On a hand shear, the hold-down beam in front of the blade arm and the pivot housing behind it are joined over the arm's hub by one piece. It must keep the beam parallel to the cut, and come off and go back without new adjustment.
Datum: the level of both top faces, over the pivot axis at the cut plane; x along the cut, y rear, mm.
- Housing top: x ±59, y 44 to 140. Threads M16 at (±36,63); 8 mm dowels at (±50,73), standing 10 out.
- Beam top: y −54 to −16. Thread M16 at (0,−35); dowels as above at (−18,−35), (50,−35).
- The arm turns below, so nothing may hang under the datum.
- Load: the clamp's moment of 0.76 kNm about the pivot, 82 below; at worst 9.2 kN along x.
- 300 a year.

A flat steel plate does this job, so I mill it from a sawn block of S235. Underside, edges and holes are cut in one set-up, because the dowel holes' places decide whether the beam is parallel.

The plate is 118 x 148 and 23 thick. The 9.2 kN acts 98 mm from the two bolt holes over the housing, where the plate is weakest, and bends it there in its own plane with 0.9 kNm: some 26 MPa.

Each pair of dowels gets one round hole of 8.04 and one slot 1 mm longer along x. The round hole locates; the slot only stops the plate from turning, so a small error in the pair's spacing can't jam it. One of the beam's dowels can then meet the full 9.2 kN, at about 120 MPa of bearing pressure; the housing's pair also takes the bending, and there the grip of two bolts helps. The holes are 12 deep for 10 of pin, so the plate seats flat.

The three bolt holes are 17.5, leaving location to the dowels. The upper edges have a 1 mm chamfer.

The model, in build123d:

```python
"""Cap plate. Origin: in its underside, over the pivot's axis at the cut line."""

from build123d import *

TOWER_W = 118
CAP_FRONT, CAP_REAR, CAP_T, CAP_CHAMFER = -66, 82, 23, 1
CAP_BOLT_X = 36
CAP_BOLT_Y = 63
BEAM_FRONT = -54
BEAM_ROOT_T = 38
BEAM_SCREW_Y = BEAM_FRONT + BEAM_ROOT_T / 2
CAP_HOLES = [(-CAP_BOLT_X, CAP_BOLT_Y), (CAP_BOLT_X, CAP_BOLT_Y), (0, BEAM_SCREW_Y)]
TOWER_PINS, BEAM_PINS = [(-50, 73), (50, 73)], [(-18, BEAM_SCREW_Y), (50, BEAM_SCREW_Y)]  # dowels that keep the hold-down parallel to the cut
PIN_D = 8
CAP_PIN_HOLE = PIN_D + 0.04
CAP_PIN_DEEP = 12
CAP_PIN_SLOT = 1
CLEARANCE = {3: 3.4, 5: 5.5, 6: 6.6, 8: 9, 10: 11, 12: 13.5, 16: 17.5}
BELOW = (Align.CENTER, Align.CENTER, Align.MAX)


def block(xs, ys, zs, mode=Mode.ADD):
    with Locations((sum(xs) / 2, sum(ys) / 2, sum(zs) / 2)):
        Box(*(abs(b - a) for a, b in (xs, ys, zs)), mode=mode)


def drill(places, d, depth):
    with Locations(*places):
        Cylinder(d / 2, depth, align=BELOW, mode=Mode.SUBTRACT)


with BuildPart() as cap:
    block((-TOWER_W / 2, TOWER_W / 2), (CAP_FRONT, CAP_REAR), (0, CAP_T))
    chamfer(cap.edges().group_by(Axis.Z)[-1], CAP_CHAMFER)
    drill([Pos(x, y, CAP_T) for x, y in CAP_HOLES], CLEARANCE[16], CAP_T)
    # A hole and a slot for each pair of dowels
    with BuildSketch():
        for first, second in (TOWER_PINS, BEAM_PINS):
            with Locations(first):
                Circle(CAP_PIN_HOLE / 2)
            with Locations(second):
                SlotCenterToCenter(CAP_PIN_SLOT, CAP_PIN_HOLE)
    extrude(amount=CAP_PIN_DEEP, mode=Mode.SUBTRACT)

result = cap.part
```
